- Upper half of a handheld remote, 132 x 35 mm, for a household robot. 50,000 a year.
- Datum: front end, middle line and seam with the back; heights count toward the user.
- Keys of one rubber mat: 8.2 mm at (11, ±8.3), (52.5, ±8.3), (70, ±8.3) and (61, 0); a 28 mm ring at (32, 0). Tops at about +4.4. A lamp shines at (4.6, -11.4).
- The mat, 0.8 mm thick, lies on a circuit board whose top is at -1.2. Both have 4.8 mm holes at (11, 0) and (69.5, 0).
- The back meets this part at those holes, at -3.7, with 2.2 x 6.5 screws that enter by 5.2 mm.
- Two AAA cells side by side, opposite ways round, axes at y = ±5.35 and -3.6, between x = 77.4 and 127.1. Bought contacts clip on 1.2 mm walls; their springs press with up to 5.6 N each. A reversed cell must make no contact.
- The battery door has a hook at the tail, 2.7 mm wide, from -2.6 to -1.3, and two blades that pass at y = ±11 to ±12.2, below -2.6.

Nearly everything in the remote hangs from this half, so the back and the door can stay simple. It is a crowned ABS shell with a 1.2 mm wall and 0.2 mm of play round the keys.

Two bosses pass through mat and board and take the screws. A shoulder on each squeezes the mat by about 0.16 mm and so holds mat and board down.

The springs push the ends of the cell bay apart with up to 11 N, well below the face, and would slowly bow it. Side walls along the whole bay act as beams against that. They end 0.3 mm above the door's blades.

At each plus end two shoulders stand 1.5 mm from the wall, while the contact's dome stands only 1 mm. The nose of a cell reaches between them, but the flat end of a reversed one stops short. The signs of the poles are sunk into the ceiling. One small slide forms the eye for the door's hook.

The model, in build123d:

```python
"""Remote front. z = 0 is the underside of the remote's back, so the seam lies at z = 10.2."""

import math
from build123d import *

DRAFT = 1  # on all moulded walls, bosses and ribs
FINE_DRAFT = 0.6  # in cored holes and on thin ribs
THIN_RIB = 1.1
SMALL_PILOT = 1.7
SMALL_BOSS = 4.6
REMOTE_L = 132
REMOTE_W = 35
REMOTE_H = 13.4
REMOTE_EDGE = 11.6
REMOTE_SEAM = 10.2
REMOTE_WALL = 1.2
KEY_D = 8.2
KEY_Y = 8.3
RING_X = 32
RING_D = 28
KEYS = [(x, y) for x in (11, 52.5, 70) for y in (-KEY_Y, KEY_Y)] + [(61, 0)]
PILOT_LAMP = (4.6, -11.4)
REMOTE_SCREWS = [(11, 0), (69.5, 0)]
REMOTE_BOSS_Z = 6.5
REMOTE_BOARD_Z = 8
REMOTE_BOARD_T = 1
REMOTE_HOLE = SMALL_BOSS + 0.2
MAT_T = 0.8
BAY_FROM = 77.4
BAY_TO = 127.1
BAY_WALL = 1.2
CELL_Y = 5.35
BAY_SIDE, BAY_SIDE_Z, BAY_SIDE_R = 10.8, 7.9, 0.4  # side walls keep the front straight against the cells' springs, and the door's blades pass under them
CONTACT_W = 5
CONTACT_Z = 3.4
PLUS_GUARD = 1.5
HOOK_W = 2.6
HOOK_Z = 7.6
HOOK_T = 1.3


def level(z):
    return Plane.XY.offset(z)


def taper(height, draft=DRAFT):
    return abs(height) * math.tan(math.radians(draft))


def studs(places, d, z0, z1, draft=DRAFT, on=Plane.XY):
    """Round bosses, or the pins of holes: d across at z0, narrowing toward z1."""
    solids = []
    for x, y, *_ in map(tuple, places):
        foot = Plane(on.from_local_coords((x, y, z0)), z_dir=on.z_dir * (1 if z1 > z0 else -1))
        height = abs(z1 - z0)
        solids.append(Solid.make_cone(d / 2, d / 2 - taper(height, draft), height, foot) if draft else Solid.make_cylinder(d / 2, height, foot))
    return solids


def block(x0, x1, y0, y1, z0, z1, draft=DRAFT):
    """A rib or pad that narrows from z0 toward z1."""
    t = taper(z1 - z0, draft)
    ends = [Wire.make_polygon([(x0 + k, y0 + k, z), (x1 - k, y0 + k, z), (x1 - k, y1 - k, z), (x0 + k, y1 - k, z)]) for k, z in ((0, z0), (t, z1))]
    return Solid.make_loft(ends, ruled=True)


def remote_face(wall):
    """The gently crowned front."""
    half = REMOTE_W / 2
    with BuildPart() as face:
        with BuildSketch(Plane.YZ):
            with BuildLine():
                arc = ThreePointArc((-half, REMOTE_EDGE - wall), (0, REMOTE_H - wall), (half, REMOTE_EDGE - wall))
                Polyline(arc @ 1, (half, REMOTE_SEAM), (-half, REMOTE_SEAM), arc @ 0)
            make_face()
        extrude(amount=REMOTE_L)
        add(block(wall, REMOTE_L - wall, wall - half, half - wall, REMOTE_SEAM, REMOTE_H + 1), mode=Mode.INTERSECT)
    return face.part


def hook_eye(reach):
    """The opening in the bay's rear wall that takes the door's hook."""
    return block(BAY_TO - 0.2, BAY_TO + reach, -HOOK_W / 2 - 0.1, HOOK_W / 2 + 0.1, HOOK_Z - 0.05, HOOK_Z + HOOK_T + 0.2, 0)


ceiling, outside = REMOTE_H - 0.9, BAY_SIDE + THIN_RIB
with BuildPart() as front:
    add(remote_face(0))
    add(remote_face(REMOTE_WALL), mode=Mode.SUBTRACT)
    add([block(BAY_FROM - BAY_WALL / 2, BAY_TO + BAY_WALL / 2, y, y + THIN_RIB, ceiling, BAY_SIDE_Z, FINE_DRAFT) for y in (-outside, BAY_SIDE)])  # side walls of the cell bay
    fillet(front.edges(Select.NEW).filter_by(lambda edge: edge.length > BAY_TO - BAY_FROM), BAY_SIDE_R)
    add(studs(REMOTE_SCREWS, SMALL_BOSS, ceiling, REMOTE_BOSS_Z))
    add(studs(REMOTE_SCREWS, REMOTE_HOLE + 1, ceiling, REMOTE_BOARD_Z + REMOTE_BOARD_T + 0.8 * MAT_T))  # shoulders that hold mat and board down
    for x in (BAY_FROM - BAY_WALL, BAY_TO):
        add(block(x - 0.1, x + BAY_WALL + 0.1, -10.2, 10.2, ceiling, CONTACT_Z, FINE_DRAFT))  # walls of the cell bay
        add(block(x - 0.1, x + BAY_WALL + 0.1, -outside, outside, ceiling, BAY_SIDE_Z, FINE_DRAFT))
    for s, wall in ((-1, BAY_FROM), (1, BAY_TO)):  # at each plus end
        for y in (s * CELL_Y + side * (CONTACT_W / 2 + 0.8) for side in (-1, 1)):
            add(block(*sorted((wall + s * 0.5, wall - s * (PLUS_GUARD + 0.05))), y - 0.6, y + 0.6, ceiling - 0.3, CONTACT_Z + 0.2, FINE_DRAFT))
        with BuildSketch(level(REMOTE_SEAM)):
            with Locations((wall - s * 8, s * CELL_Y), (wall - s * 8, -s * CELL_Y)):
                Rectangle(1, 4)
            with Locations((wall - s * 8, s * CELL_Y)):
                Rectangle(4, 1)
        extrude(amount=REMOTE_H - REMOTE_WALL - REMOTE_SEAM + 0.05, mode=Mode.SUBTRACT)  # the signs of the poles, sunk into the ceiling
    add(hook_eye(BAY_WALL + 1), mode=Mode.SUBTRACT)
    add(studs(REMOTE_SCREWS, SMALL_PILOT + 0.05, REMOTE_BOSS_Z - 0.1, REMOTE_BOSS_Z + 5.9, FINE_DRAFT), mode=Mode.SUBTRACT)
    with BuildSketch(level(REMOTE_SEAM)):
        with Locations(*KEYS):
            Circle(KEY_D / 2 + 0.2)
        with Locations((RING_X, 0)):
            Circle(RING_D / 2 + 0.2)
        with Locations(PILOT_LAMP):
            Circle(0.6)
    extrude(amount=4, mode=Mode.SUBTRACT)

result = front.part
```
